The core table of a coil winder rises and falls on a column between two upright walls. Only the opposite wall is clamped; this one is the plain guide. Heights count from the top of the foot that it stands on, y from the table's pivot line.

The column spans y −9 to 31 and needs a flat face with 0.1 of play. Under this wall the foot reaches from y −24 to 21, and two M4 countersunk screws come up through it at y −18 and 15. Above sits the saddle, from y −25 to 34; at its lowest its underside is 64 up.

Wire can pull sideways with 30 N, up to 140 above the foot. The parts are handled and wiped daily, so they mustn't rust. One per machine, 150 a year.

A flat guide face is the whole job, and bright flat bar already has one. I saw the wall from 8 mm bar, face it, mill the step and tap it. Mild steel with chrome plating stands up to hands and sliding.

Eight millimetres leaves 2 mm of metal on each side of an M4 thread in the lower edge; the threads are 12 deep. It is also strong enough. Of its lower edge, 75 long, only 45 stands on the foot. If this wall took the full 30 N × 140 mm alone, those 45 would see 4,200/480 = 8.75 MPa.

Under the saddle the top is cut down to 63.5, so the saddle still clears it by 0.5 at its lowest. The front end, from y −44 to −26, stays at 72 and passes 1 mm in front of the saddle.

CAD program (CadQuery, mm):

```python
"""Cheek. Its x is the brief's y, and its y is the height, with the foot's top at 22; it is stepped down under the saddle."""

import cadquery as cq

COARSE = {3: 0.5, 4: 0.7, 5: 0.8, 6: 1, 8: 1.25}
CORE = {3: 2.5, 4: 3.3, 5: 4.2, 6: 5, 8: 6.8}

BASE_T = 12
FOOT_T = 10
TABLE_LIFT = (-2, 11)
FOOT_TOP = BASE_T + FOOT_T
COLUMN_V = (-9, 31)
CHEEK_T, CHEEK_V, CHEEK_TOP, CHEEK_STEP_V = 8, (-44, COLUMN_V[1]), 94, -26
CHEEK_SCREWS_V = (-18, 15)
SADDLE_H = 88
CHEEK_STEP_H = SADDLE_H + TABLE_LIFT[0] - 0.5


def tapped(d, depth):
    """A blind thread; its core hole goes three pitches deeper."""
    holes = cq.Workplane("XZ", origin=(0, FOOT_TOP, 0)).pushPoints([(v, 0) for v in CHEEK_SCREWS_V])
    thread = holes.circle(d / 2).extrude(-depth)
    core = holes.circle(CORE[d] / 2).extrude(-(depth + 3 * COARSE[d]))
    return thread.union(core)


front, rear = CHEEK_V

result = (
    cq.Workplane("XY")
    .polyline([
        (front, FOOT_TOP),
        (rear, FOOT_TOP),
        (rear, CHEEK_STEP_H),
        (CHEEK_STEP_V, CHEEK_STEP_H),
        (CHEEK_STEP_V, CHEEK_TOP),
        (front, CHEEK_TOP),
    ])
    .close()
    .extrude(CHEEK_T / 2, both=True)
    .cut(tapped(4, 12))
)
```
